In a rotary evaporator a 22 mm glass tube has to be gripped inside a steel hub that turns at up to 280 rpm, and come free again for washing; the part that goes between them is needed 2,000 times a year. From the hub's end its bore narrows inward from 24.9 to 22.5 mm over 12 mm, and the tube has a groove 0.7 mm deep that runs from the hub's end 5 mm inward, with sloping flanks and a flat bottom 2 mm wide. A screwed ring, 30 mm wide inside, pushes toward the hub with a flat face of 23 mm bore that stands 6 mm outside the hub's end; vacuum draws the tube inward with 38 N, and vapour warms it to less than 100 °C.

Glass must not be clamped by metal, so the grip is a slit sleeve of acetal, which is softer than glass and slides in the steel cone. It is turned from tube, with the bead left standing in the bore.

Outside it has the hub's own slope, from 23.7 to 25.3 mm over 8 mm. The last 2 mm of the cone and a 4 mm straight rim stand outside the hub, where the ring can press on them.

The bore is 21.96 mm. A 3 mm slit along the whole length lets the sleeve spring open over the tube, as the bead is only 20.6 mm wide inside, and lets the cone close it on the glass.

The bead lies in the tube's groove, so the hold against the vacuum does not depend on friction. The vacuum's pull also draws the sleeve deeper into the cone and tightens it. On the bead's flank 38 N is 38 / 45 = 0.8 MPa, which is small for acetal.

The model, in OpenSCAD:

```openscad
// Clamp sleeve.

$fn = 96;
eps = 0.01;

SLIT = 3;
HUB_END = 66;
TUBE_R = 11;
TUBE_GROOVE = [[TUBE_R, 61], [TUBE_R - 0.7, 62.5], [TUBE_R - 0.7, 64.5], [TUBE_R, 66]];  // the clamp sleeve's bead snaps into it

SLEEVE_END = HUB_END + 6;
GRIP_BORE = TUBE_R - 0.02;
SLEEVE_SHAPE = [[11.85, HUB_END - 6], [12.65, HUB_END + 2], [12.65, SLEEVE_END]];
SLEEVE_BEAD = [for (p = TUBE_GROOVE) [p[0] + GRIP_BORE - TUBE_R, p[1]]];

// Revolves a section of [radius, height].
module turned(points) {
    rotate_extrude() polygon(points);
}

difference() {
    turned(concat(
        SLEEVE_SHAPE,
        [[GRIP_BORE, SLEEVE_END]],
        [for (i = [len(SLEEVE_BEAD) - 1 : -1 : 0]) SLEEVE_BEAD[i]],
        [[GRIP_BORE, HUB_END - 6]]
    ));
    translate([TUBE_R - 5, -SLIT / 2, HUB_END - 6 - eps])
        cube([10, SLIT, SLEEVE_END - HUB_END + 6 + 2 * eps]);
}
```
